- Drives the cam axle of a walking toy from a worm, one turn for 40 of the worm.
- Datum: the middle of the axle, a steel hexagon bar 2 mm across flats.
- Worm: one start, module 0.5, 20° pressure angle, 5 mm pitch diameter, thread thinned by 0.1 mm. Its axis crosses the axle at 90°, 12.65 mm away.
- Two bearing walls stand either side, 9.5 mm apart at the axle. This part must keep the axle from sliding sideways between them.
- The cover leaves a room of 11 mm radius about the axle.
- Torque: 6.4 N mm running, 16.8 N mm at stall. Speed: 90 rpm at most.
- Grease at assembly, a drop of oil later, household dust.
- 150,000 pieces a year.

Forty teeth of module 0.5 give a 20 mm pitch circle and 21 mm outside, 0.5 mm clear of the cover. The teeth are straight, so the gear draws out of the mould along its axis, and thinned by 0.1 mm for backlash.

At stall a tooth carries 16.8 / 10 = 1.7 N. At the tip of a tooth 1.13 mm high, with a root of 0.92 × 2 mm, this is about 7 MPa. PA6 takes that easily and runs well on grease. It swells with moisture, but the centre distance has 0.15 mm to spare.

The hexagon bore is 1.90 mm across flats, 0.1 tight on the bar, so the flats carry the torque and the press fit holds the place. One end has a lead-in for pressing.

The hub is 5 mm across and 8.6 long. It floats 0.9 mm between the walls, which also leaves room for the gate's stub on its end.

The part in build123d (millimetres):

```python
"""Axle gear."""

import math
from build123d import *

DRAFT = 1  # bosses and pegs
GEAR_GRIP = 0.1
LEAD_IN = 0.3
ROOT_R = 0.4
MODULE = 0.5
TEETH = 40
PRESSURE_ANGLE = 20
BACKLASH = 0.1
GEAR_T, GEAR_HUB_D, GEAR_HUB_L = 2, 5, 8.6  # the hub's end float leaves room for its gate's stub
WORM_LEAD = math.pi * MODULE
AXLE_AF, AXLE_NOTCH_D = 2, 2.5  # hard-drawn hexagon wire, h9, which runs on its corners
UP = (Align.CENTER, Align.CENTER, Align.MIN)
CUT = Mode.SUBTRACT


def tan(degrees):
    return math.tan(math.radians(degrees))


def post(spots, d, root, tip, mode=Mode.ADD, draft=DRAFT):
    """Round bosses or cored holes along z, of diameter d at the root and narrower at the tip."""
    length = abs(tip - root)
    with Locations(*[Location((u, v, root), (0 if tip > root else 180, 0, 0)) for u, v in spots]):
        if draft:
            Cone(d / 2, d / 2 - length * tan(draft), length, align=UP, mode=mode)
        else:
            Cylinder(d / 2, length, align=UP, mode=mode)


def hexagon(across, root, tip, mode=Mode.ADD):
    """A six-sided bar or hole along z, with a corner on x."""
    with BuildSketch(Plane.XY.offset(root), mode=Mode.PRIVATE) as section:
        RegularPolygon(across / 2, 6, major_radius=False)
    extrude(section.sketch, tip - root, mode=mode)


pitch_r = TEETH * MODULE / 2
base_r, root_r, tip_r = pitch_r * math.cos(math.radians(PRESSURE_ANGLE)), pitch_r - 1.25 * MODULE, pitch_r + MODULE
involute = lambda r: math.sqrt((r / base_r) ** 2 - 1) - math.acos(base_r / r)
half = lambda r: (WORM_LEAD / 2 - BACKLASH) / 2 / pitch_r + involute(pitch_r) - involute(max(r, base_r))
polar = lambda r, angle: (r * math.cos(angle), r * math.sin(angle))
with BuildPart() as gear:
    with BuildSketch(Plane.XY.offset(-GEAR_T / 2)):
        with BuildLine():
            step = 2 * math.pi / TEETH
            for middle in (k * step for k in range(TEETH)):
                for side in (-1, 1):
                    ThreePointArc(*[polar(r, middle + side * half(r)) for r in (root_r, pitch_r, tip_r)])
                Line(polar(tip_r, middle - half(tip_r)), polar(tip_r, middle + half(tip_r)))
                Line(polar(root_r, middle + half(root_r)), polar(root_r, middle + step - half(root_r)))
        make_face()
    extrude(amount=GEAR_T)
    for side in (-1, 1):
        post([(0, 0)], GEAR_HUB_D, side * GEAR_T / 2, side * GEAR_HUB_L / 2)
    fillet([edge for edge in gear.edges().filter_by(GeomType.CIRCLE) if edge.is_closed and math.isclose(edge.radius, GEAR_HUB_D / 2)], 2 * ROOT_R)
    hexagon(AXLE_AF - GEAR_GRIP, -GEAR_HUB_L / 2, GEAR_HUB_L / 2, CUT)
    post([(0, 0)], AXLE_NOTCH_D + LEAD_IN, -GEAR_HUB_L / 2, 0.6 - GEAR_HUB_L / 2, CUT, 45)

result = gear.part
```
